Two of these carry a plastic lid that is opened by hand; that makes 6,000 a year. Take the inner face of the lid's ear as zero and measure outward along the hinge axis.

The ear is about 2.1 mm thick at the axis. A second lid wall stands from 8.2 to about 12.3 mm. Both are bored 4.1 mm. The case's bearing, a slot with a round end 4.2 mm across, runs from about 13.0 to 20.2 mm and is closed at its outer end. The pin goes in from the inner side, where the space is free, once the lid is in place. It must not wander along its axis, and a technician must be able to take it out again. Dry rooms; the load is a hand's push on the open lid.

A 4 mm shank fits the bores with 0.1 mm of play and the case's bearing with 0.2 mm. It is 19.8 mm long, so about 6.8 mm stands in the bearing and 0.4 mm is left before its closed end.

The ear is the one wall that can be gripped from both sides. A head 6 mm across and 1.2 mm thick stops on its inner face, and a standard 3.2 mm E-clip, 0.6 mm thick, sits just outside it: the groove starts 2.5 mm from the head and is 0.65 mm wide. That leaves the ear 0.3 to 0.4 mm of play, and pulling the clip frees the pin.

The pin is turned in one chucking from drawn stainless bar, whose own surface forms the head's rim. A 0.4 mm chamfer leads the tip through three holes in line.

The model, in build123d:

```python
"""Hinge pin. From the underside of its head; head and clip hold the lid's ear between them"""

from build123d import *

HINGE_D = 4
HINGE_HEAD = (6, 1.2)
HINGE_END_X = 72.8
EAR_XS = (53, 55.4)
POST_CHAMFER = 0.4
CLIP_GROOVE_D = 3.2
CLIP_GROOVE_W = 0.65


def outline(points, radius=0):
    """A closed outline through points; a third number rounds that corner."""
    with BuildSketch() as sketch:
        with BuildLine():
            Polyline(*[p[:2] for p in points], close=True)
        make_face()
        for p in points:
            if r := p[2] if len(p) > 2 else radius:
                fillet(sketch.vertices().sort_by_distance((*p[:2], 0))[0], r)
    return sketch.face()


def turned(points, mode=Mode.ADD):
    """Revolves a half section (r, z) about z."""
    return revolve(Plane.XZ * outline(points), Axis.Z, mode=mode)


HINGE_L, HINGE_GROOVE = HINGE_END_X - EAR_XS[0], EAR_XS[1] - EAR_XS[0] + 0.1

r, groove_r, (head_d, head_t) = HINGE_D / 2, CLIP_GROOVE_D / 2, HINGE_HEAD
with BuildPart() as pin:
    turned([(0, -head_t), (head_d / 2, -head_t), (head_d / 2, 0), (r, 0), (r, HINGE_GROOVE), (groove_r, HINGE_GROOVE), (groove_r, HINGE_GROOVE + CLIP_GROOVE_W), (r, HINGE_GROOVE + CLIP_GROOVE_W), (r, HINGE_L), (0, HINGE_L)])
    chamfer(pin.edges().filter_by(GeomType.CIRCLE).sort_by(Axis.Z)[-1], POST_CHAMFER)

result = pin.part
```
